- Sets the volume of a child's talking cube; 10,000 a year, indoors.
- Datum: the turning axis and the housing's outer face, seen from outside; depths run inward.
- Housing hole: 29.6 mm, in a recess 34 mm across and 0.4 deep. Two notches, straight up and down, are 6.4 wide and reach radius 16.5.
- Wall's back beside the hole: at most 2.5 deep on the left, 2.0 on the right.
- Shaft: 6 mm, 4.5 over its flat, flatted from depth 2.6 to 9.6. The flat faces up at mid-scale.
- Scale: 140° clockwise, from 20° left of straight down.
- Fixed post that ends the scale: 5 wide, depth 7.8 to 9.6, centred 4.9 left, rising to 9.7 below the axis.
- Inner wall at depth 15.5.
- Loads: 50 N push, 90 N pull, 0.45 N m.

The shaft should feel only the turning, so every abuse load goes to the housing or the fixed post. I mould the knob in ABS with a 28.8 mm barrel through the hole. Its shoulder lands in the recess after 0.2 mm of push.

Two lugs, 5.8 wide and 2.4 thick, pass the notches only with the pointer straight down or straight up, both off the scale. Each has its own depth to suit the wall behind it. One lug alone would carry 90 N at about 90 x 1.15 / 5.2 = 20 MPa.

The barrel is cut back to 6.8 mm deep where the post runs. The ends of that gap meet the post with at most 450 / 11.3 = 40 N.

Inside, a 2 mm slit splits the hub into two sprung jaws. Their fins start 0.1 mm under the shaft's size, so the knob pushes on by hand. A bar grip 8.8 mm high gives small fingers a hold, and a groove marks its pointing end.

The part in CadQuery (millimetres):

```python
"""Knob. The pointer looks along +X; z = 0 is the housing's outer face, and depths run toward -Z."""

from math import cos, radians, sin, sqrt, tan
import cadquery as cq

DRAFT = 1
FINE_DRAFT = 0.5  # polished cores, ribs and bores
LEAD_IN = 0.4
PLAY = 0.3  # a side, round the controls
SIDE = 90
HALF = SIDE / 2
WALL = 2.0
SEAM = 2.2  # height above the housing's underside from which its wall thickens upward
CLOTH_T = 0.5
MUTE_ANGLE, SWEEP = 250, 140
KNOB_D, SKIRT_H, GRIP_H, GRIP_W, GRIP_FOOT_W, CREST_R, KNOB_EDGE_R = 33.2, 1.4, 8.8, 6.4, 18.8, 2.2, 1.8
GROOVE_R, GROOVE_L, GROOVE_W, GROOVE_DEPTH = 8.7, 9.8, 3.2, 0.8
KNOB_WALL = 1.4
CREST_WALL = 2
HUB_D = 9
HUB_GRIP = 0.1
HUB_CLEAR = 1.5
FIN_W = 1
FIN_PITCH, FIN_ANGLE, HUB_SLIT = 3.6, 40, 2  # the fins on the flat, those on the round side, and the slit between the jaws
FLAT_ANGLE = 90  # turns the shaft's flat from behind the pointer, so that the scale uses the middle of the track
SEAT_DEPTH, END_PLAY, BARREL_D, BARREL_SHORT, THRUST_GAP = 0.4, 0.2, 28.8, 6.8, 0.5
BAYONET_R = 16.2
BAYONET_W = 5.8
BAYONET_H = 2.4
STOP_X = -4.9
STOP_Z = 35.3
STOP_W = 5
FIT = 0.1
BAFFLE_Y = -29.5
POT_Y = -27.4
SHAFT_D = 6
SHAFT_FLAT = 4.5
SHAFT_L = 15
FLAT_L = 7
SHOULDER_Z = END_PLAY - SEAT_DEPTH
BARREL_L = HALF + BAFFLE_Y - THRUST_GAP
HUB_DEPTH = HALF + POT_Y - SHAFT_L + FLAT_L - HUB_CLEAR


def lean(height, angle=FINE_DRAFT):
    return height * tan(radians(angle))


def polar(radius, angle):
    return radius * cos(radians(angle)), radius * sin(radians(angle))


def at(z):
    """A workplane at height z."""
    return cq.Workplane("XY", origin=(0, 0, z))


def under(z):
    """The workplane at height z for what hangs from it."""
    return cq.Workplane(cq.Plane(origin=(0, 0, z), xDir=(1, 0, 0), normal=(0, 0, -1)))


def bayonet(z, side):
    """One of the knob's two lugs, at +X or -X, hanging from height z."""
    half_w = side * BAYONET_W / 2
    corner = side * sqrt(BAYONET_R**2 - half_w**2)
    return (
        under(z)
        .moveTo(0, -half_w)
        .lineTo(corner, -half_w)
        .threePointArc((side * BAYONET_R, 0), (corner, half_w))
        .lineTo(0, half_w)
        .close()
        .extrude(BAYONET_H, taper=10)
    )


def grip(inset, top):
    """The knob's face across its grip: flat skirt, hollow flanks and a rounded crest."""
    flank_r = (GRIP_FOOT_W - GRIP_W) / 2 + inset
    foot_x, foot_z = GRIP_FOOT_W / 2, SKIRT_H - inset
    (mid_x, mid_z), (end_x, end_z) = [
        (foot_x + dx, foot_z + flank_r + dz) for dx, dz in (polar(flank_r, -90 - 36), polar(flank_r, -90 - 72))
    ]
    top_x = end_x - lean(top - end_z, 90 - 72)
    return (
        cq.Workplane("YZ")
        .moveTo(-KNOB_D, -BARREL_L)
        .lineTo(KNOB_D, -BARREL_L)
        .lineTo(KNOB_D, foot_z)
        .lineTo(foot_x, foot_z)
        .threePointArc((mid_x, mid_z), (end_x, end_z))
        .lineTo(top_x, top)
        .lineTo(-top_x, top)
        .lineTo(-end_x, end_z)
        .threePointArc((-mid_x, mid_z), (-foot_x, foot_z))
        .lineTo(-KNOB_D, foot_z)
        .close()
        .extrude(KNOB_D, both=True)
        .edges("|X")
        .edges(">Z")
        .fillet(CREST_R - inset)
    )


def knob_bore():
    # The inside of the knob's barrel
    radius = BARREL_D / 2 - lean(BARREL_L, DRAFT) - KNOB_WALL + FIT
    return at(-BARREL_L).circle(radius).extrude(BARREL_L + GRIP_H, taper=DRAFT)


def stop_way():
    """Where the fixed post stands under the knob's short barrel as the knob turns through its scale."""
    inner, outer = HUB_D, HUB_D + KNOB_D
    way = (
        at(-BARREL_SHORT)
        .moveTo(inner, 0)
        .lineTo(outer, 0)
        .threePointArc(polar(outer, SWEEP / 2), polar(outer, SWEEP))
        .lineTo(*polar(inner, SWEEP))
        .threePointArc(polar(inner, SWEEP / 2), (inner, 0))
        .close()
        .extrude(-BARREL_L)
    )
    post = (
        at(-BARREL_SHORT)
        .center(STOP_X, STOP_Z - HALF - STOP_W / 2)
        .rect(STOP_W + FIT, 2 * STOP_W)
        .extrude(-BARREL_L)
    )
    for angle in (-MUTE_ANGLE, SWEEP - MUTE_ANGLE):
        way = way.union(post.rotate((0, 0, 0), (0, 0, 1), angle))
    return way


def shaft_section(less=0):
    """A 6 mm shaft with its flat toward -X, drawn at the hub's mouth."""
    radius = (SHAFT_D - less) / 2
    flat = SHAFT_D / 2 - SHAFT_FLAT + less / 2
    half_w = sqrt(radius**2 - flat**2)
    return at(-HUB_DEPTH).moveTo(flat, -half_w).threePointArc((radius, 0), (flat, half_w)).close()


# A push lands the shoulder in the housing's recess, and then the barrel on the inner wall; the hub never reaches the shaft's step
knob = (
    at(SHOULDER_Z)
    .circle(KNOB_D / 2 + lean(-SHOULDER_Z, DRAFT))
    .extrude(GRIP_H + 1 - SHOULDER_Z, taper=DRAFT)
    .intersect(grip(0, GRIP_H))
)
knob = knob.faces("%CONE").edges().filter(lambda e: e.BoundingBox().zmin > 0).fillet(KNOB_EDGE_R)
knob = knob.cut(
    at(GRIP_H - GROOVE_DEPTH).center(GROOVE_R, 0).slot2D(GROOVE_L, GROOVE_W).extrude(2 * GROOVE_DEPTH)
)
knob = knob.union(under(SHOULDER_Z).circle(BARREL_D / 2).extrude(BARREL_L + SHOULDER_Z, taper=DRAFT))

# Two rigid lugs turn behind the wall. The wall is thinner by CLOTH_T on the right, and that change lies within the notches, so each lug has a face of its own without a step
wall = WALL + lean(HALF + BAYONET_R - SEAM)
for side, depth in ((1, wall), (-1, wall - CLOTH_T)):
    knob = knob.union(bayonet(-depth - END_PLAY, side))

# The barrel is cut short where the post runs
knob = knob.cut(stop_way())

# Cored out round the hub
hub = (
    under(GRIP_H)
    .circle(HUB_D / 2 + lean(GRIP_H + HUB_DEPTH, DRAFT))
    .extrude(GRIP_H + HUB_DEPTH, taper=DRAFT)
)
core = knob_bore().cut(hub)

# Bore for a 6 mm flatted shaft; two fins grip it near the edges of its flat and two on its round side, and all have a lead-in
fins = (
    at(-HUB_DEPTH)
    .pushPoints([(SHAFT_D / 2 - SHAFT_FLAT, side * FIN_PITCH / 2) for side in (1, -1)])
    .rect(FIN_W, FIN_W)
    .polarArray(SHAFT_D / 2, -FIN_ANGLE, 2 * FIN_ANGLE, 2)
    .rect(FIN_W, FIN_W)
    .extrude(HUB_DEPTH + GRIP_H)
)
socket = shaft_section(-2 * PLAY).extrude(HUB_DEPTH + GRIP_H, taper=DRAFT).cut(fins)
for less, depth, taper in ((HUB_GRIP, HUB_DEPTH + GRIP_H, FINE_DRAFT), (-2 * LEAD_IN, 2 * LEAD_IN, 35)):
    socket = socket.union(shaft_section(less).extrude(depth, taper=taper))

# A slit parallel to the flat parts the hub into two sprung jaws, so that the knob goes on with a light push
socket = socket.union(
    at(-HUB_DEPTH).rect(HUB_SLIT, 2 * HUB_D).extrude(HUB_DEPTH + GRIP_H, taper=FINE_DRAFT)
)
core = core.union(socket.rotate((0, 0, 0), (0, 0, 1), FLAT_ANGLE))
core = core.intersect(grip(KNOB_WALL, GRIP_H - CREST_WALL))

result = knob.cut(core)
```
